This housing encloses a patrol robot's fixed cameras and carries its moving head.

Datum: axis and lower end. Angles from the robot's left, front -90°.

- Below: a collar with a 190 mm shoulder, on which the lower end stands, then 184.4 mm diameter to 7.3 mm up, then 182.8 mm to 15 mm, with a 1.5 mm O-ring in a 180.6 mm groove about 12 mm up. M4 threads in the collar at 32°, 102° and 172°, 4.5 mm up.
- Five window ports at ±45°, ±135° and -90°, axes 47 mm up: flange 44.7 mm, seated 92 mm from the axis, spigot 36.9 mm.
- A 5.9 mm microphone at -90°, 18 mm up.
- Cameras inside reach 86 mm from the axis.
- Above, 130 mm up: a 192 mm square foot with four M6 screws on a 152 mm square, and 4 mm dowels at (-80,-62) and (80,62).
- Head: 8 kg, centred 200 mm above the foot, 3 g shocks.
- Outdoors, IP54. 200 a year.

A round collar below and a square foot above call for a shape that changes between them. Investment casting in A356 gives it in one piece, without a seam to leak.

The body is 190 mm across and flares over its top 31 mm into the 192 mm square. The flare's corners hold the M6 threads, 14.5 mm deep.

Over the full ring, strength doesn't set the wall. At the lower end, machined to 2.7 mm, the head's 235 N at 330 mm gives 78,000 / (π × 94² × 2.7) = 1 MPa, so the 3.5 to 4.5 mm elsewhere is there for casting and machining.

The collar's screw holes work harder, since only three screws hold the lower end down, all in its rear half. Tipped over its rear edge, the housing pulls on the screws at 32° and 172°, 45 and 82 mm from that edge; the third stands almost on it. Without friction, the screw at 172° takes 78,000 × 82 / (45² + 82²) = 730 N. The 2.25 mm of metal under its hole then sees 730 / (2 × 2.25 × 2.7) = 60 MPa in shear. A356 in the T6 temper yields at about 95 MPa in shear, so it holds. As cast it might not, so the castings must be heat-treated to T6.

The lower end is bored 183 mm for the O-ring. Below that a 184.6 mm mouth holds the screw holes, and a cone leads in, so the ring never drags over a hole's edge.

Each port gets a 45 mm spot face and a 37 mm hole, milled on an indexer. Flat bosses inside keep 3 mm of metal behind each face.

The model, in CadQuery:

```python
"""Ring housing."""

from math import cos, hypot, radians, sin
import cadquery as cq


def polar(r, angle):
    return r * cos(radians(angle)), r * sin(radians(angle))


CLEAR = {2: 2.4, 3: 3.4, 4: 4.5, 5: 5.5, 6: 6.6, 8: 9}  # ISO 273 medium
DOWEL_PRESS = 0.02  # a dowel's hole is reamed so much under size
RING_D, RING_BORE, RING_Z, FLARE_Z, FOOT_Z = 190, 183, 1025, 1124, 1155
BLEND_R = 12
COLLAR_RISE = 15
COLLAR_SCREW_ANGLES, RING_SCREW_RISE = (20, 90, 160), 4.5
RING_MOUTH, RING_MOUTH_L, RING_LEAD_IN = 184.6, 7.5, 2.2  # the screw holes lie in the mouth, which clears the O-ring; a cone of 20 degrees leads on to the bore
LENS_Z, LENS_ANGLES, IR_ANGLE, PORT_D, PORT_R = 1072, (-135, -45, 45, 135), -90, 45, 92
PORT_HOLE = 37
PORT_BOSS_R = 89
MIC_Z, MIC_D = 1043, 6
FOOT_W = 192
FOOT_CORNER = 10
FOOT_BOLTS = (152, 152)
FOOT_DOWELS = [(-80, -62), (80, 62)]


def radial(r, angle, z):
    """The work plane that touches an upright cylinder."""
    return cq.Workplane(cq.Plane((*polar(r, angle), z), (*polar(1, angle + 90), 0), (*polar(1, angle), 0)))


def radial_hole(angle, z, d, depth):
    """A hole's tool, from the ring's outside inwards."""
    return radial(RING_D / 2, angle, z).circle(d / 2).extrude(-depth)


def flared_seat(flare, top):
    """The ruled flare from the round ring to the square seat."""

    def on_ring(point):
        scale = RING_D / 2 / hypot(*point)
        return point[0] * scale, point[1] * scale

    edge = FOOT_W / 2
    side = edge - FOOT_CORNER
    middle = side + FOOT_CORNER * cos(radians(45))
    start = (edge, -side)
    ring = cq.Workplane("XY", origin=(0, 0, flare)).moveTo(*on_ring(start))
    square = cq.Workplane("XY", origin=(0, 0, top)).moveTo(*start)
    for c, s in ((1, 0), (0, 1), (-1, 0), (0, -1)):
        side_mid, side_end, corner_mid, corner_end = [
            (c * x - s * y, s * x + c * y)
            for x, y in ((edge, 0), (edge, side), (middle, middle), (side, edge))
        ]
        square = square.lineTo(*side_end).threePointArc(corner_mid, corner_end)
        ring = ring.threePointArc(on_ring(side_mid), on_ring(side_end))
        ring = ring.threePointArc(on_ring(corner_mid), on_ring(corner_end))
    return cq.Workplane(obj=cq.Solid.makeLoft([ring.close().val(), square.close().val()], True))


def ring_casting():
    """The camera ring, flaring into the square seat of the head."""
    eye, flare, top = LENS_Z - RING_Z, FLARE_Z - RING_Z, FOOT_Z - RING_Z
    body = (
        flared_seat(flare, top)
        .union(cq.Workplane("XY").circle(RING_D / 2).extrude(flare))
        .edges(cq.selectors.BoxSelector((-FOOT_W, -FOOT_W, flare - 0.1), (FOOT_W, FOOT_W, flare + 0.1)))
        .fillet(BLEND_R)
    )
    body = body.cut(cq.Workplane("XY", origin=(0, 0, eye)).circle(RING_BORE / 2).extrude(top - eye))
    body = body.cut(cq.Workplane("XY").circle(RING_BORE / 2 - 1).extrude(eye))  # the die's two cores meet at the ports' bosses
    limit = cq.Workplane("XY").circle((RING_BORE + 1) / 2).extrude(top)
    for angle in (*LENS_ANGLES, IR_ANGLE):
        boss = radial(PORT_BOSS_R, angle, eye).circle((PORT_D + 5) / 2).extrude(4)
        body = body.union(boss.intersect(limit))
    return body


mouth = (
    cq.Workplane("XZ")
    .polyline([
        (0, 0),
        (RING_MOUTH / 2, 0),
        (RING_MOUTH / 2, RING_MOUTH_L),
        (RING_BORE / 2, RING_MOUTH_L + RING_LEAD_IN),
        (RING_BORE / 2, COLLAR_RISE + 2),
        (0, COLLAR_RISE + 2),
    ])
    .close()
    .revolve(360, (0, 0, 0), (0, 1, 0))
)
body = ring_casting().cut(mouth)

for angle in (*LENS_ANGLES, IR_ANGLE):
    body = body.cut(radial_hole(angle, LENS_Z - RING_Z, PORT_D, RING_D / 2 - PORT_R))
    body = body.cut(radial_hole(angle, LENS_Z - RING_Z, PORT_HOLE, 12))
body = body.cut(radial_hole(IR_ANGLE, MIC_Z - RING_Z, MIC_D, 6))
for angle in COLLAR_SCREW_ANGLES:
    body = body.cut(radial_hole(angle + 12, RING_SCREW_RISE, CLEAR[4], 6))

foot_holes = (
    cq.Workplane("XY", origin=(0, 0, FOOT_Z - RING_Z))
    .rarray(*FOOT_BOLTS, 2, 2)
    .circle(6 / 2)
    .extrude(-14.5)
)
body = body.cut(foot_holes)

dowel_r = (4 - DOWEL_PRESS) / 2
for x, y in FOOT_DOWELS:
    dowel_hole = (
        cq.Workplane("XZ", origin=(x, y, FOOT_Z - RING_Z))
        .polyline([(0, 0), (dowel_r, 0), (dowel_r, -7.5), (0, -8.7)])
        .close()
        .revolve(360, (0, 0, 0), (0, 1, 0))
    )
    body = body.cut(dowel_hole)

result = body
```
